Half the thrusters of a small underwater vehicle need a left-handed propeller, so that torques cancel. z runs from the nozzle's exit inward.

- Shaft: 8 mm, with a cross pin of 3 × 14 mm at z 39.5 and a nut whose washer bears at z 14.
- Nozzle: 104.6 mm bore, z 0 to 42.
- A fixed seal housing starts at z 45.
- 1,900 rpm in both directions, 0.62 N m steady and 1.2 N m peak.
- Full thrust 62 N.
- Comes off by hand once the nut is undone.
- Fresh and sea water, with some grit.
- 80 a year.

Twisted blades at 80 a year suit powder printing in PA12: no mould, and no draft on the blades.

The diameter is 101.6 mm, which leaves 1.5 mm to the nozzle all round. Three blades have a 100 mm pitch. They widen outward and thin from 5.5 mm inside the hub to 2.6 mm near the tip. At peak, each blade sees about 24 N some 25 mm from the hub; on roughly 61 mm³ of root section that is about 10 MPa.

The 20 mm hub runs from z 14 to 42, 3 mm short of the seal housing. A slot in its inner end drops over the pin, so the hub slides off. Peak torque presses the slot's sides with 1.2 N m / 11.2 mm = 107 N each, about 12 MPa. The 8.3 mm bore slides freely on the shaft.

The part in build123d (millimetres):

```python
"""Left propeller."""

import math
from build123d import *

PROP_D, PROP_PITCH, BLADES, PROP_HUB_D, PROP_Z, PROP_BORE = 101.6, 100, 3, 20, (14, 42), 8.3  # pitch and number of blades
BLADE_Z, BLADE_TURN, BLADE_SECTIONS = 27, -40, [(6, 20, 5.5), (20, 31, 4.4), (35, 45, 3.4), (52, 52, 2.6)]  # radius, chord, thickness
PIN_Z = 39.5
PIN_D = 3
PIN_L = 14


def outline(corners, plane=Plane.XY):
    """A face from its corners (x, y) or (x, y, radius)."""
    with BuildSketch() as sketch:
        Polygon(*[c[:2] for c in corners], align=None)
        for x, y, *radius in corners:
            if radius:
                fillet(sketch.vertices().sort_by_distance((x, y, 0))[0], radius[0])
    face = sketch.face()
    return plane * (face if face.normal_at().Z > 0 else -face)


def contours(outside, inside=None):
    """The outer and inner contour of a turned piece as (radius, z), with their chamfers drawn out."""
    inside = inside or [(0, outside[0][1]), (0, outside[-1][1])]
    ring = [*outside, *inside[::-1]]
    spots = [Vector(p[0] / 2, p[1]) for p in ring]
    drawn = [[spot + (spots[(k + step) % len(ring)] - spot).normalized() * p[2] for step in (-1, 1)] if len(p) > 2 else [spot] for k, (p, spot) in enumerate(zip(ring, spots))]
    flat = lambda corners: [(v.X, v.Y) for corner in corners for v in corner]
    return flat(drawn[:len(outside)]), flat(drawn[len(outside):])[::-1]


def section(outside, inside=None):
    outer, inner = contours(outside, inside)
    return outline(outer + inner[::-1], Plane.XZ)


UP = (Align.CENTER, Align.CENTER, Align.MIN)
hand = -1

with BuildPart() as blade:
    for radius, chord, thickness in BLADE_SECTIONS:
        with BuildSketch(Plane((radius, 0, BLADE_Z), x_dir=(0, 1, 0), z_dir=(1, 0, 0))):
            Ellipse(chord / 2, thickness / 2, rotation=hand * math.degrees(math.atan(PROP_PITCH / (2 * math.pi * radius))))
    loft()
    Cylinder(PROP_D / 2, PROP_Z[1], align=UP, mode=Mode.INTERSECT)
with BuildPart() as propeller:
    revolve(section([(PROP_HUB_D - 6, PROP_Z[0]), (PROP_HUB_D, PROP_Z[0] + 3), (PROP_HUB_D, PROP_Z[1], 1)]), Axis.Z)
    with PolarLocations(0, BLADES, BLADE_TURN):
        add(blade.part)
    Hole(PROP_BORE / 2, PROP_Z[1])
    with Locations((0, 0, PIN_Z - PIN_D / 2)):
        Box(PIN_D + 0.3, PIN_L + 1, 10, align=UP, mode=Mode.SUBTRACT)  # slot for the drive pin

result = propeller.part
```
